Each track unit of a dredging robot rocks until a 30 mm steel pin meets the end of a slot, and this part keeps that pin from working out sideways. The pin lies in a 30.4 mm hole in the unit's outer side plate, with its end flush with the plate's outer face and an M8 thread in its middle. The plate is 8 mm of structural steel, can be tapped, and reaches 40 mm from the pin's axis. The unit's rear road wheel turns outside the plate: its rim passes 29 mm from the pin's axis, and starts 12 mm out from the plate's outer face. Stop loads of 9.4 kN act across the pin and go into the side plates, so only vibration and stray knocks act along it. The pin must come out on site, after months in sand and water. Output is 80 a year.

Nothing heavy pulls on this part, so it only has to cover the pin's hole and stay removable. It is a disc of 304 stainless, 64 mm across and 8 mm thick, which needs no paint under its screw heads.

One M8 locking bolt through the 9 mm centre hole ties it to the pin. Four M6 screws on a 48 mm circle hold it to the side plate. That circle keeps the tapped holes about 6 mm clear of the pin's hole, and the 10 mm screw heads still lie within the disc.

The outline is cut by laser. The four outer holes come within 5 mm of the edge and are drilled. Disc and pin can't draw out together, because the disc reaches 32 mm from the pin's axis and would catch about 3 mm of the road wheel's rim. So the M8 bolt comes out as well as the four screws. The disc then slides aside, away from the wheel, in the 12 mm between plate and rim, and the pin is drawn out alone by a long M8 bolt in its thread.

The part in FreeCAD (millimetres):

```python
"""Stop flange."""

import math

import FreeCAD as App
import Part
from FreeCAD import Vector


def sin(degrees):
    return math.sin(math.radians(degrees))


def cos(degrees):
    return math.cos(math.radians(degrees))


def polar(radius, degrees):
    return radius * cos(degrees), radius * sin(degrees)


def ring_of(count, circle, first=0):
    return [polar(circle / 2, first + k * 360 / count) for k in range(count)]


CLEAR = {3: 3.4, 4: 4.5, 6: 6.6, 8: 9, 10: 11, 12: 13.5, 16: 17.5}
PLATE = 8
STOP_FLANGE_D, STOP_SCREWS = 64, ring_of(4, 48, 45)
d = STOP_FLANGE_D
bore = CLEAR[8]
thick = PLATE
holes = STOP_SCREWS
hole = CLEAR[6]

piece = Part.makeCylinder(d / 2, thick)
piece = piece.cut(Part.makeCylinder(bore / 2, thick))
for x, y in holes:
    piece = piece.cut(Part.makeCylinder(hole / 2, thick, Vector(x, y, 0)))

result = piece
Part.show(result)
```
